- Lower half of the guard round a buoy's water probes. It also carries the ballast, and the buoy stands on it ashore.
- Datum: the lower end of the guard's upper half, height 0. That end is 73 in outside radius, with a bore of radius 71.45, 12 long, to bond into. Above that the bore widens.
- Ballast ring below: face at -100, radius 56 to 73, 0.44 kg, four M4 countersunk screws on radius 65 at 45, 135, 225 and 315°.
- Probes inside: within radius 56, down to -84.
- Load: the 5 kg buoy set down on deck; driftwood at 1.8 m/s.
- Water must flow through freely, but a stick 20 mm thick must not pass the side.
- Fresh water, sun, -10 to 50 °C.
- 80 a year.

It must be open to water, closed to sticks, and cheap at 80 a year. I print it solid in PETG, standing on its foot. Diamond openings have steep flanks that need no support.

Each diamond is 19 wide and 29 high, which lets through a round stick of 16 mm at most. Fifteen stand in a row, and every second row is shifted by half a pitch. That leaves struts nearly 10 wide in a wall of 3.6.

The top is a thin spigot of radius 71.2, 13 high, which leaves 0.25 for glue all round. The first row of openings runs up into it with a lower gable, since the upper half of the guard covers that part.

The foot is 8 thick at its bore of radius 58 and thickens outward at 45°, so the inserts for the ballast screws find enough depth. Its bore stays open.

The model, in CadQuery:

```python
"""Guard cage. z = 0 is the middle of the buoy's float, 226 above the datum, which is thus at z = -226."""

import cadquery as cq

STATIONS = (45, 135, 225, 315)
INSERTS = {3: (4, 6), 4: (5.6, 8.1), 5: (6.4, 9.5)}
INSERT_ROOM = 1.5  # a blind hole is so much deeper, for the melt
CONE_FOOT = -226
LATTICE_R = 73
COLUMNS, COLUMN_ANGLE = 15, 266
DIAMOND_W, DIAMOND_H, DIAMOND_PITCH, DIAMOND_ROWS = 19, 29, 24, 4
LATTICE_WALL = 3.6
OPENING_TIP = 0.8
SPIGOT = 13
GUARD_BOTTOM, FOOT_T, FOOT_BORE_R = -326, 8, 58
BALLAST_SCREW_AT = 65


def turned(*points):
    """A body of revolution about z, from its (radius, height) outline."""
    return cq.Workplane("XZ").polyline(points).close().revolve(360, (0, 0, 0), (0, 1, 0))


def columns(shift=0):
    return [COLUMN_ANGLE + (k + shift) * 360 / COLUMNS for k in range(COLUMNS)]


inner, lap = LATTICE_R - LATTICE_WALL, LATTICE_R - LATTICE_WALL / 2
diamonds = []
for odd in (0, 1):
    openings = cq.Workplane("YZ", origin=(inner - 3, 0, 0))
    for row in range(odd, DIAMOND_ROWS, 2):
        gable = (DIAMOND_H if row else DIAMOND_W) / 2  # the guard's upper half hides the upper part of the first row
        z = CONE_FOOT - row * DIAMOND_PITCH
        openings = openings.polyline(
            [(-DIAMOND_W / 2, z), (0, z - DIAMOND_H / 2), (DIAMOND_W / 2, z), (0, z + gable)]
        ).close()
    column = (
        openings.extrude(15)
        .edges("|X")
        .filter(lambda e: abs(e.Center().y) < 0.1)
        .fillet(OPENING_TIP)
    )
    diamonds.append(column)

cage = turned(
    (FOOT_BORE_R, GUARD_BOTTOM),
    (LATTICE_R, GUARD_BOTTOM),
    (LATTICE_R, CONE_FOOT),
    (lap, CONE_FOOT),
    (lap, CONE_FOOT + SPIGOT - 0.6),
    (lap - 0.6, CONE_FOOT + SPIGOT),
    (inner, CONE_FOOT + SPIGOT),
    (inner, GUARD_BOTTOM + FOOT_T + inner - FOOT_BORE_R),
    (FOOT_BORE_R, GUARD_BOTTOM + FOOT_T),
)

hole, length = INSERTS[4]
cage = cage.cut(
    cq.Workplane("XY", origin=(0, 0, GUARD_BOTTOM))
    .polarArray(BALLAST_SCREW_AT, STATIONS[0], 360, len(STATIONS))
    .circle(hole / 2)
    .extrude(length + INSERT_ROOM)
)

for column, angles in ((diamonds[0], columns(0.5)), (diamonds[1], columns())):
    for angle in angles:
        cage = cage.cut(column.rotate((0, 0, 0), (0, 0, 1), angle))

result = cage
```
